We need the last gear of a small wheel drive, 200,000 a year. It sits on a knurled steel axle of 6 mm and turns it at 82 rpm. It is driven by a PA6 pinion with 12 teeth, module 0.7, 20° pressure angle and a profile shift of +0.3, at a centre distance of 19.6 mm. The reduction is 44:12.

Measured along the axle from the gear case's outer face, the case floor ends at 2.0 mm and the neighbouring gear's large wheel begins at 8.2 mm. Both stand still along the axle, and ours must touch neither. The pinion's teeth run from 2.6 to 8.2 mm.

The torque is 0.13 N m in steady running and 0.45 N m at peak, in both directions. The case is closed and greased.

The pinion and the centre distance settle the teeth: 44 at module 0.7, with a shift of −0.3 that cancels the pinion's. What remains is the body.

I mould it in acetal, which runs well against PA6. The face is 5 mm wide, from 2.6 to 7.6 mm, so it clears its neighbours by 0.6 mm on each side. At peak the tooth force is 0.45 N m / 15.4 mm = 29 N. With a form factor of about 0.35 the root sees 29 / (5 × 0.7 × 0.35) = 24 MPa, well under acetal's yield of some 65 MPa.

Both faces are cored 1.5 mm deep. That leaves a 2 mm web and a 1.6 mm rim under the teeth, walls thin enough to shrink evenly and keep the gear round. The hub is 11.2 mm across. Its bore of 5.96 mm presses onto the axle, and the knurl carries the torque.

The part in CadQuery (millimetres):

```python
"""Axle gear."""

import math
import cadquery as cq

THIN = 1.8  # wall of the small housings
SHIFT = 0.3
BACKLASH = 0.1
STAGES = [(0.5, 48), (0.6, 48), (0.7, 44)]  # module and teeth of the wheel, from the motor on
GEAR_LOW = 2.6
GEAR_MID = 7.6
CASE_RIM = 12.6
ARM_BEARING, ARM_BEARING_Z = (5, 11, 5), -7  # 685


def polar(r, angle):
    return r * math.cos(math.radians(angle)), r * math.sin(math.radians(angle))


def gear_outline(module, teeth, shift, z0):
    """Involute teeth of 20 degrees; the first one points along x."""
    pitch, pressure = module * teeth / 2, math.radians(20)
    base, tip, root = pitch * math.cos(pressure), pitch + module * (1 + shift), pitch - module * (1.25 - shift)
    thick = module * (math.pi / 2 + 2 * shift * math.tan(pressure)) - BACKLASH / 2

    def half(r):
        roll = math.acos(min(base / r, 1))
        return math.degrees(thick / 2 / pitch + math.tan(pressure) - pressure - math.tan(roll) + roll)

    foot = max(base, root)
    flank = (foot, (foot + tip) / 2, tip)
    outline = cq.Workplane("XY", origin=(0, 0, z0)).moveTo(*polar(foot, -half(foot)))
    for a in (360 * k / teeth for k in range(teeth)):
        rise, fall = [polar(r, a - half(r)) for r in flank], [polar(r, a + half(r)) for r in reversed(flank)]
        gap = [polar(root, a + half(foot)), polar(root, a + 360 / teeth - half(foot))]
        outline = outline.threePointArc(*rise[1:]).lineTo(*fall[0]).threePointArc(*fall[1:])
        if root < base:
            outline = outline.lineTo(*gap[0])
        outline = outline.lineTo(*gap[1])
        if root < base:
            outline = outline.lineTo(*polar(foot, a + 360 / teeth - half(foot)))
    return outline.close()


def gear_recess(stage, hub_r, z0, z1):
    """Cores a wheel out between hub and rim."""
    module, teeth = STAGES[stage]
    rim_r = module * (teeth / 2 - 1.55) - 1.6
    return cq.Workplane("XY", origin=(0, 0, z0)).circle(rim_r).circle(hub_r).extrude(z1 - z0)


def output_teeth(hub_r):
    return (
        gear_outline(*STAGES[2], -SHIFT, GEAR_LOW)
        .extrude(GEAR_MID - GEAR_LOW)
        .cut(gear_recess(2, hub_r, GEAR_LOW, GEAR_LOW + 1.5))
        .cut(gear_recess(2, hub_r, GEAR_MID, GEAR_MID - 1.5))
    )


AXLE = [(2.25, -17.5), (2.5, ARM_BEARING_Z), (3, ARM_BEARING_Z + ARM_BEARING[2]), (2, GEAR_MID + 0.3), (0, CASE_RIM + THIN)]

bore = cq.Workplane("XY").circle(AXLE[2][0] - 0.02).extrude(CASE_RIM)

result = output_teeth(5.6).cut(bore)
```
